Two cable chains on a robot's arm need a support above the arm's top face, and each is carried on one of these uprights. It stands on a base plate 130 mm square, whose four screw heads are 10 mm in diameter and lie 52 mm from its centre lines, and rises 247.3 mm from there. On one upright a horizontal sheet arm rests on the top end. On the other a flat bar 72 mm high lies against the rear side, its middle 5 mm below the top, and the upright stands 22 mm off the base's centre toward one pair of screws; a push-in plastic plug closes its open top. When an axis hits its stop, the chain pulls with about 0.6 kN in any level direction, up to 245 mm to the side and 63 mm above the upright's top. Two per robot make 200 a year.

The pull acts well to the side, so the upright is twisted nearly as much as it is bent, and a closed section suits both. It also needs a flat side for the bar and a square end for the sheet, which rules out round tube.

Square tube of 76.2 mm with a 3.2 mm wall carries 0.6 kN × 245 mm = 147 Nm of twist at 147,000 / (2 × 5,330 × 3.175) = 4.3 MPa. Bending adds 600 × 310 / 20,600 = 9 MPa at the foot, as the pull acts 310 mm above it. The section is stiff rather than highly stressed, which keeps the chain from swaying.

Its half width of 38 mm passes the screw heads with 9 mm to spare, even when it is set off centre.

It is S235, cut square to 247.3 mm and welded to the base plate at its foot, and to the sheet on its top end or the bar on its rear side. There are no holes, so one piece serves both places.

CAD program (OpenSCAD, mm):

```openscad
// Chain post.

$fn = 96;

POST_SIDE = 76.2;
POST_WALL = 3.175;
POST_R = 7;
POST_H = 247.307;
eps = 0.01;

module rounded_square(w, h, r) {
    offset(r = r)
        square([w - 2 * r, h - 2 * r], center = true);
}

module tube_section(w, h, wall, r) {
    difference() {
        rounded_square(w, h, r);
        rounded_square(w - 2 * wall, h - 2 * wall, r - wall);
    }
}

module post() {
    linear_extrude(height = POST_H)
        tube_section(POST_SIDE, POST_SIDE, POST_WALL, POST_R);
}

post();
```
